We need the large wheel of a gear pair that turns a hanging video screen from side to side. A steel pinion with 17 teeth of module 0.8 drives it. The pinion's motor is 22 mm across, gives 0.69 N m at up to 90 rpm, and stands beside the wheel's axis in a tube of 76 mm bore. An encoder ring 26 mm across surrounds that axis next to the motor. The screen should turn at 60°/s or faster with at least 1.5 N m. The wheel sits on a 20 mm steel journal and is squeezed between two friction linings, 24 mm inside and 36 mm outside, 8 mm apart. They let it slip at 5.1 N m when someone twists the screen by hand. It works indoors, must be quiet, and never turns a full circle. Output is 1,000 carts a year with one wheel each.

The motor's place decides the number of teeth. With 49, the centres are 0.8 × (17 + 49) / 2 = 26.4 mm apart. The motor's far side is then 37.4 mm from the axis, inside the tube's 38 mm, and its near side clears the encoder ring by 2.4 mm. With 51 teeth it would no longer fit.

- **Drive:** the ratio is 2.88, which gives about 1.9 N m after 5% loss and up to 187°/s.
- **Linings:** the tooth roots lie on a 37.2 mm circle, so the 36 mm linings bear on solid metal.
- **Strength:** at slip the teeth carry 5.1 / 0.0196 = 260 N. Over 8 mm of width that is about 100 MPa at the root.
- **Material:** brass C360 runs quietly against the steel pinion and slides on the steel journal when the clutch slips.
- **Bore:** 20.05 mm, without a key, and chamfered at both ends.

The blank is turned, the teeth are hobbed, and tumbling takes off the burrs.

The model, in CadQuery:

```python
"""Pan gear."""

import math
import cadquery as cq

MODULE = 0.8
PAN_TEETH = 49
GEAR_W = 8
BACKLASH = 0.06
JOURNAL_D = 20


def polar(radius, angle):
    return radius * math.cos(math.radians(angle)), radius * math.sin(math.radians(angle))


def gear_outline(teeth):
    """Involute teeth of 20 degrees, the first on +x."""
    pitch = MODULE * teeth / 2
    base, tip, root = pitch * math.cos(math.radians(20)), pitch + MODULE, pitch - 1.25 * MODULE
    unrolled = lambda r: math.degrees(math.tan(a := math.acos(min(base / r, 1))) - a)
    half = lambda r: 90 / teeth - math.degrees(BACKLASH / 2 / pitch) + unrolled(pitch) - unrolled(r)
    radii = [root, pitch, tip]
    outline = cq.Workplane("XY").moveTo(*polar(root, -half(root)))
    for k in range(teeth):
        mid = 360 * k / teeth
        rise, fall = ([polar(r, mid + way * half(r)) for r in radii] for way in (-1, 1))
        if k:
            outline = outline.lineTo(*rise[0])
        outline = outline.threePointArc(rise[1], rise[2]).lineTo(*fall[2]).threePointArc(fall[1], fall[0])
    return outline.close()


GEAR_BORE = JOURNAL_D + 0.05  # turns on the journal when its clutch slips
teeth = PAN_TEETH

wheel = gear_outline(teeth).extrude(GEAR_W)
wheel = wheel.cut(cq.Workplane("XY").circle(GEAR_BORE / 2).extrude(GEAR_W))
wheel = wheel.edges(cq.selectors.BoxSelector((-1, -1, -1), (1, 1, GEAR_W + 1))).chamfer(1.2 / 2)

result = wheel
```
